Rear end of a stepper motor, with its plug; 10,000 a year; IP54; 90 °C. Datum: axis, stack's rear face z = 0, z rearward, y up.
- Stack: 85.85 square, corners recessed to 29 from the axis; bore 47.2, to be centred on the bearing; poles every 45° from x. Rotor ends at z = -3.9, shaft at 9.9.
- Bearing 35 x 11 from z = -1.5, sliding; spring behind it, 2 long, 97 N. Radial load 89 N.
- Coil ends and board: to z = 9.9, from radius 24.7 to an octagon 77 across flats.
- M4 tie screws at (24.5, 38.8) and every 90°, reaching z = 13.
- Eight leads in a tapered grommet, 24.2 x 5.2 at (0, -31).
- D-sub on top: flange 41 x 13.5, back 26.5 x 9.6, two 4-40 posts 33.3 apart, 1 mm O-ring. Its cups are soldered from behind.
- Ground screw M3 x 6.
- Flush cover 81.35 square, 2.5 thick; gasket squeezed to 1.55; M3 x 8 screws on a 49 square.
- Length: 44 at most.

One die casting in A380 holds the bearing and closes the wiring, so there is no seam between the two jobs. It is 33.5 long.

A wall 2.5 thick at z = 11.5 divides it, 1.6 clear of the coil ends. The bearing's hub stands on its front, with eight ribs turned to 47.18 that enter the stator's bore by 2.4. The seat's floor is at 11.5, which leaves the spring its 2 mm. The pocket is closed, so leads behind it can't touch the shaft.

Behind the wall is the terminal room, open to the rear for soldering. The cover lies in a rebate and stops on four collars, which set the gasket's squeeze.

The plug's seat is milled at y = 42.2, centred at z = 22. The O-ring's groove is 0.8 deep, for a 20% squeeze.

Tie and post holes are blind. The tie threads begin 5 in and end in bosses, which gives the screws 8 mm of thread.

The model, in FreeCAD:

```python
"""Rear housing."""

import FreeCAD as App
import Part
from FreeCAD import Vector
from math import atan2, cos, pi, radians, sin, sqrt, tan

FRAME = 85.85
HOUSING_L = 33.5
NOTCH, NOTCH_R, EDGE_R = 29, 5, 3  # the four long recesses: their walls' distance from the axis, inner and outer radius
TIE_AT, TIE_D = (24.5, 38.8), 4
TIE_PITCH = 0.7
TIE_HOLE = 4.5
HALF = FRAME / 2
OUTER_DRAFT, RECESS_DRAFT = 1, 5
INNER_DRAFT, STOCK, CAST_R, LEAD_IN = 2.5, 0.4, 1.2, 0.5
ROOM_INSET, ROOM_R = 2.9, 2  # room for the coil ends
HUB_D, RIB_W, RIB_R = 41, 4, 1.4  # bearing hub with a centring rib under each pole
PILOT_H, PILOT_PLAY, PILOT_RELIEF, RELIEF_REACH = 2.4, 0.02, 0.3, 3  # the ribs' turned tips in the stator's bore
SEAT_PLAY = 0.01  # the bearings' outer rings slide, H6
PLUG_Z, PLUG_SEAT_Y, PLUG_SEAT_PLAY = 22, 42.2, 0.5
WALL_Z, WALL_T, HOUSING_CORNER = 11.5, 2.5, 39.6  # bearing wall
REAR_BEARING_Z, SEAT_SUMP_D, SEAT_SUMP_H = -1.5, 23, 0.5
TERMINAL_INSET, TERMINAL_R, TERMINAL_FLOOR_R = 4.1, 1.5, 1  # terminal room
REBATE_INSET, REBATE_R = 1.9, 1.3  # the cover lies sunk in the rear face
PASSAGE_W, PASSAGE_H, PASSAGE_R, PASSAGE_Y = 24, 5, 2, -31  # tapered opening for the leads' grommet
TIE_LEAD_L, TIE_TAP_L, TIE_DRILL_L, TIE_BOSS_D, TIE_BOSS_H = 5, 14.5, 16.6, 7, 5.5
SCREW_D = 3
SCREW_PITCH = 0.5
SCREW_TAP_L = 6.5
SCREW_DRILL_L = 8.5
DRILL_ANGLE = 118
COVER_SCREW_SQUARE = 49
COVER_BOSS_D = 9.6
BOSS_CORE_D = 5.6
BOSS_CORE_L = 8.5
SCREW_BOSS_D = 6  # the ground boss, and the collars on which the cover stops
GROUND_AT = (29, 8)
GROUND_BOSS_H = 4
POST_BOSS_W, POST_BOSS_R, POST_BOSS_Y = 6, 2.5, 34
LOCK_TAP_L, LOCK_DRILL_L = 5.2, 6.3  # blind, so that no water passes the plug's seal
WINDOW_PLAY = 0.15
SEAL_GROOVE_W = 1.25
SEAL_GROOVE_H = 0.8
COVER_T = 2.5
GASKET_T = 2
GASKET_SQUEEZE = 0.45
COVER_Z = HOUSING_L - COVER_T
LEDGE_Z = COVER_Z - GASKET_T + GASKET_SQUEEZE
POLES = 8
ROTOR_D = 47
AIR_GAP = 0.1  # between a honed bore and a ground rim
BORE_D = ROTOR_D + 2 * AIR_GAP
BEARING_D = 35
BEARING_W = 11
WAVE_ROOM = 2
SEAT_FLOOR_Z = REAR_BEARING_Z + BEARING_W + WAVE_ROOM
DSUB_L = 41
DSUB_W = 13.5
DSUB_R = 1.5
SHROUD_L = 25.25
SHROUD_W = 8.35
SHROUD_R = 2.5
SHROUD_SLANT = 10
LOCK_SPAN = 33.3
DSUB_BACK_T = 0.6
LOCK_D = 2.845
LOCK_PITCH = 0.635


def turned(point, angle):
    """The point turned about the axis."""
    c, s = cos(radians(angle)), sin(radians(angle))
    return (point[0] * c - point[1] * s, point[0] * s + point[1] * c)


def four(point):
    return [turned(point, 90 * k) for k in range(4)]


def lean(height, draft=INNER_DRAFT):
    return height * tan(radians(draft))


TIES = four(TIE_AT)
COVER_SCREWS = four((COVER_SCREW_SQUARE / 2, COVER_SCREW_SQUARE / 2))
LOCKS_X = [-LOCK_SPAN / 2, LOCK_SPAN / 2]


def body_corners(inset=0, edge_r=EDGE_R, notch_r=NOTCH_R):
    """The body's section, a square with four recessed corners, as (x, y, radius)."""
    side, notch = HALF - inset, NOTCH - inset
    return [(*turned(p, 90 * k), r) for k in range(4) for p, r in (((side, notch), edge_r), ((notch, notch), notch_r), ((notch, side), edge_r))]


def box_corners(length, width, radius, y=0):
    """A rectangle with round corners, as (x, y, radius)."""
    return [(i * length / 2, y + j * width / 2, radius) for i, j in ((1, -1), (1, 1), (-1, 1), (-1, -1))]


def rounded(corners):
    """The discs (x, y, radius) round which an outline through corners (x, y) or (x, y, radius) runs; the radius is negative where it turns right."""
    points = [Vector(c[0], c[1], 0) for c in corners]
    discs = []
    for i, corner in enumerate(corners):
        a = (points[i] - points[i - 1]).normalize()
        b = (points[(i + 1) % len(points)] - points[i]).normalize()
        radius = corner[2] if len(corner) > 2 else 0
        if a.cross(b).z < 0:
            radius = -radius
        centre = points[i] + Vector(-a.y - b.y, a.x + b.x, 0) * (radius / (1 + a.dot(b)))
        discs.append((centre.x, centre.y, radius))
    return discs


def between(a, b, radius):
    """The disc that rounds the corner where an outline passes from disc a to disc b, both of negative radius."""
    dx, dy = b[0] - a[0], b[1] - a[1]
    length = sqrt(dx * dx + dy * dy)
    reach_a, reach_b = radius - a[2], radius - b[2]
    along = (length ** 2 + reach_a ** 2 - reach_b ** 2) / (2 * length)
    across = sqrt(reach_a ** 2 - along ** 2)
    return (a[0] + (dx * along - dy * across) / length, a[1] + (dy * along + dx * across) / length, radius)


def outline(discs, z=0, grow=0):
    """The closed wire round the discs at height z, grown all round."""
    discs = [(x, y, r + grow) for x, y, r in discs]

    def at(disc, angle):
        return Vector(disc[0] + disc[2] * cos(angle), disc[1] + disc[2] * sin(angle), z)

    # direction square to each common tangent, and the tangent's length (0 where the discs touch)
    tangents = []
    for a, b in zip(discs, discs[1:] + discs[:1]):
        dx, dy, step = b[0] - a[0], b[1] - a[1], a[2] - b[2]
        square = dx * dx + dy * dy - step * step
        length = sqrt(square) if square > 1e-6 else 0
        tangents.append((atan2(step * dy - length * dx, step * dx + length * dy), length))

    edges = []
    for i, disc in enumerate(discs):
        start, (end, length) = tangents[i - 1][0], tangents[i]
        if disc[2]:
            sweep = (end - start) % (2 * pi)
            if disc[2] < 0:
                sweep -= 2 * pi
            edges.append(Part.Arc(at(disc, start), at(disc, start + sweep / 2), at(disc, end)).toShape())
        if length:
            edges.append(Part.LineSegment(at(disc, end), at(discs[(i + 1) % len(discs)], end)).toShape())
    return Part.Wire(edges)


def tapered(discs, z, height, taper):
    """A solid that stands on the outline round the discs and narrows upward by the taper."""
    return Part.makeLoft([outline(discs, z), outline(discs, z + height, -lean(height, taper))], True, True)


def revolved(corners):
    """A half section through corners (distance from the axis, z), revolved."""
    profile = Part.Face(outline(rounded(corners))).rotated(Vector(0, 0, 0), Vector(1, 0, 0), 90)
    return profile.revolve(Vector(0, 0, 0), Vector(0, 0, 1), 360)


def round_floor(room, radius):
    """The room with the edges of its lowest face rounded."""
    floor = min(room.Faces, key=lambda face: face.CenterOfMass.z)
    return room.makeFillet(radius, floor.Edges)


def cones(spots, z, r1, r2, height):
    return [Part.makeCone(r1, r2, height, Vector(x, y, z)) for x, y in spots]


def ribbed_hub(height):
    """The bearing hub with its eight ribs, standing on z = 0."""
    grow = lean(height)
    hub_r, rib_end, rib_side = HUB_D / 2 + grow, BORE_D / 2 + STOCK + grow, RIB_W / 2 + grow
    root = sqrt((hub_r + RIB_R) ** 2 - (rib_side + RIB_R) ** 2)
    rib = [
        (0, 0, hub_r),
        (root, -rib_side - RIB_R, -RIB_R),
        (rib_end - RIB_R, -rib_side + RIB_R, RIB_R),
        (rib_end - RIB_R, rib_side - RIB_R, RIB_R),
        (root, rib_side + RIB_R, -RIB_R),
    ]
    plan = [(*turned((x, y), 360 / POLES * k), r) for k in range(POLES) for x, y, r in rib]
    return tapered(plan, 0, height, INNER_DRAFT)


def coil_room(depth, corner, hand):
    """The hollow round a casting's hub, with its floor at z = 0; the corners that take the tie screws stay full."""
    side, notch = HALF - ROOM_INSET - lean(depth), NOTCH - ROOM_INSET - lean(depth)
    diagonal = (corner - lean(depth)) * sqrt(2)
    quarter = [(side, notch), (diagonal - notch, notch), (diagonal - side, side)]
    corners = [(*turned((hand * x, y), hand * 90 * k), ROOM_R) for k in range(4) for x, y in quarter][::hand]
    # the hollow goes on past the casting's face to the ribs' tips
    height = depth + PILOT_H
    room = tapered(rounded(corners), 0, height, -INNER_DRAFT).cut(ribbed_hub(height))
    return round_floor(room, CAST_R)


def pilot_profile(face, way):
    """(radius, z) from the hub's end over the turned tips of the ribs, and out along the face that meets the stack."""
    r, tip, relief = (BORE_D - PILOT_PLAY) / 2, face + way * PILOT_H, face - way * PILOT_RELIEF
    return [(r - LEAD_IN, tip), (r, tip - way * LEAD_IN), (r, relief), (r + RELIEF_REACH, relief), (r + 2 * RELIEF_REACH, face), (FRAME, face)]


def rear_housing_block():
    """The outside of the rear housing as cast."""
    return tapered(rounded(body_corners()), -STOCK, HOUSING_L + STOCK, OUTER_DRAFT)


def terminal_room():
    """The hollow behind the bearing wall, with the cover's rebate."""
    floor = WALL_Z + WALL_T
    grow = lean(LEDGE_Z - floor)
    notch_r = NOTCH_R + TERMINAL_INSET
    body = body_corners(TERMINAL_INSET + grow, TERMINAL_R, notch_r)
    side, post_y, post_w = HALF - TERMINAL_INSET - grow, POST_BOSS_Y - grow, POST_BOSS_W / 2 + grow
    posts = []
    for x in reversed(LOCKS_X):
        posts += [(x + post_w, side, TERMINAL_R), (x + post_w, post_y, POST_BOSS_R), (x - post_w, post_y, POST_BOSS_R), (x - post_w, side, TERMINAL_R)]

    # the cover screws' bosses stand out of the round recess walls
    plan, screws = [], iter(COVER_SCREWS)
    for disc in rounded(body[:3] + posts + body[3:]):
        plan.append(disc)
        if disc[2] == -notch_r:
            boss = (*next(screws), -COVER_BOSS_D / 2 - grow)
            plan += [between(disc, boss, TERMINAL_R), boss, between(boss, disc, TERMINAL_R), disc]

    room = tapered(plan, floor, LEDGE_Z - floor, -INNER_DRAFT)
    room = room.cut(cones([GROUND_AT], floor, SCREW_BOSS_D / 2 + lean(GROUND_BOSS_H, RECESS_DRAFT), SCREW_BOSS_D / 2, GROUND_BOSS_H))
    room = round_floor(room, TERMINAL_FLOOR_R)
    room = room.cut(cones(TIES, floor, TIE_BOSS_D / 2 + lean(TIE_BOSS_H, RECESS_DRAFT), TIE_BOSS_D / 2, TIE_BOSS_H))
    rebate = REBATE_INSET + lean(HOUSING_L - LEDGE_Z, RECESS_DRAFT)
    room = room.fuse(tapered(rounded(body_corners(rebate, REBATE_R, NOTCH_R + rebate)), LEDGE_Z, HOUSING_L - LEDGE_Z, -RECESS_DRAFT)).removeSplitter()
    return room.cut(cones(COVER_SCREWS, LEDGE_Z, SCREW_BOSS_D / 2 + lean(COVER_Z - LEDGE_Z, RECESS_DRAFT), SCREW_BOSS_D / 2, COVER_Z - LEDGE_Z))


def passage():
    """The mouth of the leads' opening on the coils' side of the bearing wall."""
    return rounded(box_corners(PASSAGE_W, PASSAGE_H, PASSAGE_R, PASSAGE_Y))


def rear_housing_casting():
    tip, floor, seat_r = -PILOT_H - STOCK, SEAT_FLOOR_Z - STOCK, BEARING_D / 2 - STOCK / 2
    # a disc under the block gives the hub its length; the coil room cuts it to shape
    housing = rear_housing_block().fuse(Part.makeCylinder(NOTCH - ROOM_INSET, -tip, Vector(0, 0, tip)))
    upside_down = App.Placement(Vector(0, 0, WALL_Z), App.Rotation(Vector(0, 1, 0), 180))
    housing = housing.cut(coil_room(WALL_Z + STOCK, HOUSING_CORNER, -1).transformed(upside_down.toMatrix()))
    sump = SEAT_FLOOR_Z + SEAT_SUMP_H
    bore = [(0, tip), (seat_r, tip), (seat_r - lean(floor - tip), floor, 2 * STOCK), (SEAT_SUMP_D / 2, floor), (SEAT_SUMP_D / 2 - CAST_R, sump, CAST_R), (0, sump)]
    housing = housing.cut(revolved(bore))
    housing = housing.cut(cones(TIES, -STOCK, TIE_HOLE / 2 + lean(TIE_LEAD_L + STOCK), TIE_HOLE / 2, TIE_LEAD_L + STOCK))
    housing = housing.cut(cones(COVER_SCREWS, WALL_Z, BOSS_CORE_D / 2, BOSS_CORE_D / 2 - lean(BOSS_CORE_L), BOSS_CORE_L))
    housing = housing.cut(terminal_room())
    return housing.cut(tapered(passage(), WALL_Z, WALL_T, RECESS_DRAFT))


def tapped_hole(d, pitch, tapped, drilled, mouth=0.4):
    """A blind hole that goes down from z = 0, its mouth chamfered by that share of a pitch."""
    core, chamfer = (d - pitch) / 2, mouth * pitch
    point = core / tan(radians(DRILL_ANGLE / 2))
    return revolved([(0, 0), (d / 2 + chamfer, 0), (d / 2, -chamfer), (d / 2, -tapped), (core, -tapped), (core, -drilled), (0, -drilled - point)])


def d_corners(grow):
    """The inner outline of the D-sub's shroud, grown all round; its long side lies toward -y."""
    r, slant = SHROUD_R + grow, radians(SHROUD_SLANT)
    half_w, wide = SHROUD_W / 2 + grow, SHROUD_L / 2 - SHROUD_R + r * (1 + sin(slant)) / cos(slant)
    narrow = wide - 2 * half_w * tan(slant)
    return [(wide, -half_w, r), (narrow, half_w, r), (-narrow, half_w, r), (-wide, -half_w, r)]


PLUG_SEAT = App.Placement(Vector(0, PLUG_SEAT_Y, PLUG_Z), App.Rotation(Vector(1, 0, 0), -90))  # its z points out of the housing
PLUG_SEAT_CORNERS = box_corners(DSUB_L + 2 * PLUG_SEAT_PLAY, DSUB_W + 2 * PLUG_SEAT_PLAY, DSUB_R + PLUG_SEAT_PLAY)
SEAL_GROOVE_CORNERS, WINDOW_CORNERS = d_corners(DSUB_BACK_T + SEAL_GROOVE_W), d_corners(DSUB_BACK_T + WINDOW_PLAY)
WINDOW_DEPTH = PLUG_SEAT_Y - POST_BOSS_Y + CAST_R


def make_rear_housing():
    seat_r = (BEARING_D + SEAT_PLAY) / 2
    back = [(FRAME, HOUSING_L), (0, HOUSING_L), (0, SEAT_FLOOR_Z)]
    seat = [(seat_r, SEAT_FLOOR_Z), (seat_r, 2 * LEAD_IN - PILOT_H), (seat_r + LEAD_IN, -PILOT_H)]
    housing = rear_housing_casting().common(revolved(back + seat + pilot_profile(0, -1)))

    tie_hole = tapped_hole(TIE_D, TIE_PITCH, TIE_TAP_L, TIE_DRILL_L).rotated(Vector(0, 0, 0), Vector(1, 0, 0), 180)
    housing = housing.cut([tie_hole.translated(Vector(x, y, 0)) for x, y in TIES])
    screw_hole = tapped_hole(SCREW_D, SCREW_PITCH, SCREW_TAP_L, SCREW_DRILL_L)
    housing = housing.cut([screw_hole.translated(Vector(x, y, COVER_Z)) for x, y in COVER_SCREWS])
    housing = housing.cut(Part.makeCylinder(SCREW_D / 2, WALL_T + GROUND_BOSS_H, Vector(*GROUND_AT, WALL_Z)))

    for corners, way in ((PLUG_SEAT_CORNERS, HALF - PLUG_SEAT_Y), (SEAL_GROOVE_CORNERS, -SEAL_GROOVE_H), (WINDOW_CORNERS, -WINDOW_DEPTH)):
        pocket = Part.Face(outline(rounded(corners))).extrude(Vector(0, 0, way))
        housing = housing.cut(pocket.transformed(PLUG_SEAT.toMatrix()))
    lock_hole = tapped_hole(LOCK_D, LOCK_PITCH, LOCK_TAP_L, LOCK_DRILL_L, mouth=0.2)
    housing = housing.cut([lock_hole.translated(Vector(x, 0, 0)).transformed(PLUG_SEAT.toMatrix()) for x in LOCKS_X])
    return housing.removeSplitter()


result = make_rear_housing()
Part.show(result)
```
